- Job: carries a steering servo's torque down to the arm that moves both track rods of a small robot tractor.
- Datum: top face of the lower bush's flange, heights upward.
- Lower bush: bore 12 mm, reaching 9 mm below the datum, in a plate 8 mm thick.
- Steering arm: 10 mm thick, bore 20.3 mm, underside at 44.5 mm; it becomes one with the column.
- Deck: top face at 266.5 mm, with a 24 mm hole. The servo stands on it. Its socket is 20 mm round with two flats 16 mm apart, 32 mm deep, and takes no end load.
- Torque 54 N m rated, 110 N m peak, over ±32°. The track rods pull sideways on the arm with up to 1.6 kN.
- The column must neither drop nor lift on rough ground.
- Outdoors, wet. 200 a year.

The servo's socket sets a 20 mm shaft, so I start from bright bar of that size and turn only the foot. Its 11.96 mm journal is 14 mm long and leaves a shoulder that rests on the bush's flange and carries the weight. A circlip 1 mm thick stops the column lifting. The bush starts 14 - 9 = 5 mm from the end, so with a groove 3 mm from the end the column could lift 1 mm. I put the groove at 3.7 mm: the clip's top face lies at 4.7 mm, which leaves 0.3 mm. Less could keep the clip out of its groove, as the bush's length may vary by 0.25 mm.

Two flats 16 mm apart are milled over the top 34 mm. The column is 309.5 mm long and enters the socket by 29 mm, which leaves 3 mm free, so no end load reaches the servo.

The flats are the weak section in torsion. Counted cautiously as a 16 mm round, they see 16 × 110,000 / (π × 16³) = 137 MPa at peak. That is the shear yield of S235, so I take S355, at about 200 MPa. Zinc plating protects it without filling the fits.

The model, in CadQuery:

```python
"""Steering column. z runs up from its lower end, 14 mm below the top face of the bush's flange; the constants in _Z and _TOP are heights above the ground."""

import cadquery as cq

TUBE = (40, 40, 3)
SMALL_TUBE = (25, 25, 2)
T = TUBE[0]
ST = SMALL_TUBE[0]
BUSH_FLANGE = 1
PIN_GROOVE = (11.5, 1.1)
PIN_END = 3.7  # leaves 0.3 mm between the circlip and the bush
FRAME_Z = 411
FRAME_TOP = FRAME_Z + T / 2
CRADLE_Z = 149
SHAFT_D = 20
DRIVE_FLATS = 16
DRIVE_LENGTH = 34
DRIVE_REACH = 29  # the column ends short of the floor of the servo's socket, which takes no end load
BRIDGE_T, JOURNAL = 8, 14
BRIDGE_Z = CRADLE_Z + ST / 2
COLUMN_Z = BRIDGE_Z + BRIDGE_T + BUSH_FLANGE - JOURNAL
DECK_T = 6
DECK_TOP = FRAME_TOP + DECK_T


def turned(outside):
    """Revolves (radius, z) corners about z; outside runs upward."""
    profile = [(0, outside[0][1]), *outside, (0, outside[-1][1])]
    return cq.Workplane("XZ").polyline(profile).close().revolve(360, (0, 0, 0), (0, 1, 0))


def flats(across, low, high):
    return (
        cq.Workplane("XY", origin=(0, 0, low))
        .pushPoints([(0, s * (across / 2 + 10)) for s in (-1, 1)])
        .rect(60, 20)
        .extrude(high - low)
    )


COLUMN_LENGTH = DECK_TOP + DRIVE_REACH - COLUMN_Z
COLUMN = [(5.5, 0), (5.98, 0.5), (5.98, JOURNAL), (SHAFT_D / 2 - 0.5, JOURNAL), (SHAFT_D / 2, JOURNAL + 0.5), (SHAFT_D / 2, COLUMN_LENGTH - 1), (SHAFT_D / 2 - 1, COLUMN_LENGTH)]


def make_steering_column():
    # a circlip under the bush holds the column down
    groove = (
        cq.Workplane("XY", origin=(0, 0, PIN_END))
        .circle(PIN_GROOVE[0] / 2 + 2)
        .circle(PIN_GROOVE[0] / 2)
        .extrude(PIN_GROOVE[1])
    )
    return (
        turned(COLUMN)
        .cut(groove)
        .cut(flats(DRIVE_FLATS, COLUMN_LENGTH - DRIVE_LENGTH, COLUMN_LENGTH))
    )


result = make_steering_column()
```
